Closing the top of a balance's coil magnet, this part leads the upper magnet's flux, about 0.3 mWb, across to the rim of a steel pot. The rim is 49 mm outside and 39 mm inside, with four 3.4 mm through holes for M3 screws on a 44 mm circle at 60, 120, 240 and 300°. On the same centre, the magnet, 30 mm across, lies 0.5 mm below the rim, and a temperature probe 5 mm across stands up to 5 mm above it. A sheet cover lies 12.5 mm above the rim. It stays in dry indoor air at 10 to 30 °C. Plan for 2,000 a year.

Flux has to cross from the magnet to the pot's wall, so the lid is a flat disc of mild steel. At the magnet's edge 4 mm of thickness gives π x 30 x 4 = 377 mm². With 0.3 mWb that is 0.8 T, well below the saturation of mild steel.

The disc is 49 mm across like the pot, so it covers the whole rim. Four 3.4 mm holes line up with those in the rim and let long M3 screws clamp lid and pot together. A 6 mm hole in the middle passes the probe with 0.5 mm of air all round, so the probe can be fitted after the lid and its wires leave upward.

A flat outline needs no turning. I laser cut it, drill the holes in a jig and plate it with nickel against rust. With 4 mm of lid and 3 mm of screw head, 5.5 mm remain below the cover.

CAD program (CadQuery, mm):

```python
"""Magnet lid."""

from math import cos, radians, sin
import cadquery as cq

POT_D = 49
LID_T = 4
LID_CIRCLE = 44
PROBE_D = 5


def ring_of(d, angles):
    return [(d / 2 * cos(radians(a)), d / 2 * sin(radians(a))) for a in angles]


LID_HOLES = ring_of(LID_CIRCLE, (60, 120, 240, 300))

lid = (
    cq.Workplane("XY")
    .circle(POT_D / 2)
    .extrude(LID_T)
    .faces(">Z")
    .workplane(origin=(0, 0, 0))
    .pushPoints(LID_HOLES)
    .hole(3.4)
    .faces(">Z")
    .workplane(origin=(0, 0, 0))
    .hole(PROBE_D + 1)
)

result = lid
```
